Stored tools on a turning drum need a fixed cover against coolant and chips, 500 a year. It hangs by six M6 screws on a 108 mm circle, the first at 0°, under a flange with a 70 mm spigot; from that flange's underside and the drum's axis, pull studs rise to 13 mm below at 275 mm radius, the drum's disc, of 313 mm radius, has its top 129 mm below, and a door turns outside, 4 mm above (its screw heads only 1.2 mm above, at 94 mm radius) and at 325 mm radius 141 mm below. A 76 mm drive housing passes through at 195 mm and 60°, M12 sensors at 246 mm and 60° and at 126 mm and 100°, and at 270° for the spindle and 172° for loading the pocket must be free for 70 mm round its centre and outward.

A round cover with a door turning close outside it has to be a true body of revolution. I spin it from 3 mm S355 and powder coat it. Spinning needs only a former, and 500 a year wouldn't pay for press tools of this size.

The bowl is 143 mm deep and 321 mm in radius at the rim. Its skirt flares by 8°, which lets the bowl off the former and still clears the drum's disc by 3 mm. The outer 42 mm of the top fall by 8 mm, so liquid runs off, and the pull studs keep about 5 mm.

Both openings are cut through top and skirt: 72 mm of radius round the pocket, then radial edges, 35° apart at the spindle and 46° for loading. Their corners are rounded by 15 mm. The drive housing gets a 77 mm hole and the sensors 12.5 mm holes, so only the spigot and the screws at the centre locate the bowl.

The part in build123d (millimetres):

```python
"""Shroud, about the drum's axis. Its rim is z = 0, and the underside of the flange that it hangs from is z = 143."""

from math import asin, atan2, cos, degrees, dist, radians, sin, tan
from build123d import *

def polar(radius, angle, centre=(0, 0)):
    return (centre[0] + radius * cos(radians(angle)), centre[1] + radius * sin(radians(angle)))


def along(origin, angle, u, v):
    """The point u along a direction and v to its left."""
    return polar(v, angle + 90, polar(u, angle, origin))


def heading(a, b):
    return degrees(atan2(b[1] - a[1], b[0] - a[0]))


def circle_of(radius, count, start=0, centre=(0, 0)):
    return [polar(radius, start + k * 360 / count, centre) for k in range(count)]


POCKET_R = 275
SPINDLE_ANGLE = 270
GENEVA_CENTRES, GENEVA_ANGLE = 195, 60
INDEX_HOUSING_D = 76
COUNT_SENSOR = polar(51, GENEVA_ANGLE, polar(GENEVA_CENTRES, GENEVA_ANGLE))  # from the drum's axis
FLAG_R, FLAG_ANGLE = 126, 100
HOME_SENSOR = polar(FLAG_R, FLAG_ANGLE)
SHEET = 3  # thickness
SKIRT_FLARE = 8
DOOR_TOP = 150
DOOR_RIM_R = 328
DOOR_CORNER = 12
SHOULDER, SHOULDER_DROP = 42, 8  # the top falls away toward the skirt
SHROUD_GAP = 7
SHROUD_TOP = DOOR_TOP - SHROUD_GAP
LOADING_ANGLE, LOADING_SPAN = 172, 46
SHROUD_PCD = 108
SLEEVE_SPIGOT_D = 70
CUT = Mode.SUBTRACT


def tangent(point, centre, radius, side):
    """Where a line from the point touches the circle: side 1 passes it on the left."""
    turn = degrees(asin(radius / dist(point, centre)))
    return polar(radius, heading(point, centre) + side * (turn + 90), centre)


def lug(centre, radius, points):
    """An outline that runs from the last point round the circle to the first; the points run anticlockwise."""
    start, end = tangent(points[-1], centre, radius, -1), tangent(points[0], centre, radius, 1)
    sweep = (heading(centre, end) - heading(centre, start)) % 360
    with BuildSketch(mode=Mode.PRIVATE) as sketch:
        with BuildLine():
            Polyline(end, *points, start)
            ThreePointArc(start, polar(radius, heading(centre, start) + sweep / 2, centre), end)
        make_face()
    return sketch.sketch


def strip(points, thickness, radius):
    """The section of a bent sheet along its middle line, with that inside radius."""
    turns = [(heading(b, c) - heading(a, b) + 180) % 360 - 180 for a, b, c in zip(points, points[1:], points[2:])]
    with BuildSketch(mode=Mode.PRIVATE) as sketch:
        with BuildLine():
            ends = []
            for side in (1, -1):
                v = side * thickness / 2
                here = along(points[0], heading(*points[:2]), 0, v)
                ends.append(here)
                for a, b, turn in zip(points, points[1:], turns):
                    back, way = (radius + thickness / 2) * tan(radians(abs(turn) / 2)), heading(a, b)
                    start, end = along(b, way, -back, v), along(b, way + turn, back, v)
                    Line(here, start)
                    TangentArc(start, end, tangent=polar(1, way))
                    here = end
                ends.append(along(points[-1], heading(*points[-2:]), 0, v))
                Line(here, ends[-1])
            Line(ends[0], ends[2])
            Line(ends[1], ends[3])
        make_face()
    return sketch.sketch


def slab(sketch, low, high, mode=Mode.ADD, plane=Plane.XY):
    extrude(plane.offset(low) * sketch, amount=high - low, dir=plane.z_dir, mode=mode)


def rounded(shape, radius):
    """The outline with its corners rounded."""
    with BuildSketch(mode=Mode.PRIVATE) as sketch:
        add(shape)
        ways = {}
        for edge in sketch.edges():
            for t in (0, 1):
                ways.setdefault(min(sketch.vertices(), key=lambda corner: dist(corner, edge @ t)), []).append(edge % t)
        fillet([corner for corner, (a, b) in ways.items() if a.cross(b).length > 0.01], radius)
    return sketch.sketch


def rounds(places, d, low, high, mode=Mode.ADD, plane=Plane.XY):
    with Locations(*[plane.offset(low).location * Pos(*place) for place in places]):
        Cylinder(d / 2, high - low, align=(Align.CENTER, Align.CENTER, Align.MIN), mode=mode)


def holes(places, d, low, high, plane=Plane.XY):
    rounds(places, d, low, high, CUT, plane)


AXIS = [(0, 0)]


def bowl_line(top, rim_z, rim_r):
    """The corners of a spun bowl's middle line, from its axis to its rim."""
    half, slope = SHEET / 2, tan(radians(SKIRT_FLARE))
    eaves = top - half - SHOULDER_DROP
    skirt = rim_r - half - (eaves - rim_z) * slope
    return [(0, top - half), (skirt - SHOULDER, top - half), (skirt, eaves), (rim_r - half, rim_z + half * slope)]


def bowl(top, rim_z, rim_r, corner):
    revolve(Plane.XZ * strip(bowl_line(top, rim_z, rim_r), SHEET, corner - SHEET), Axis.Z)


def notch(angle, radius, left, right):
    """An opening round the pocket at that angle and outward: its centre, its radius, and the corners where it is cut radially."""
    skirt, beyond = DOOR_RIM_R - 28, DOOR_RIM_R + 60
    return polar(POCKET_R, angle), radius, [polar(skirt, left), polar(beyond, left), polar(beyond, right), polar(skirt, right)]


SHROUD_BOWL = (SHROUD_TOP, 0, DOOR_RIM_R - SHROUD_GAP, DOOR_CORNER - 2)
SHROUD_NOTCHES = [notch(SPINDLE_ANGLE, 72, 256, 291), notch(LOADING_ANGLE, 72, LOADING_ANGLE - LOADING_SPAN / 2, LOADING_ANGLE + LOADING_SPAN / 2)]
NOTCH_CORNER = 15
SHROUD_SCREWS = circle_of(SHROUD_PCD / 2, 6)
SHROUD_HOLES = [  # places and diameter
    (AXIS, SLEEVE_SPIGOT_D + 0.5), (SHROUD_SCREWS, 6.6), ([polar(GENEVA_CENTRES, GENEVA_ANGLE)], INDEX_HOUSING_D + 1), ([COUNT_SENSOR, HOME_SENSOR], 12.5)]  # sensors M12

with BuildPart() as shroud:
    bowl(*SHROUD_BOWL)
    for opening in SHROUD_NOTCHES:
        slab(rounded(lug(*opening), NOTCH_CORNER), -1, DOOR_TOP, CUT)
    for places, d in SHROUD_HOLES:
        holes(places, d, SHROUD_TOP - SHEET, SHROUD_TOP)

result = shroud.part
```
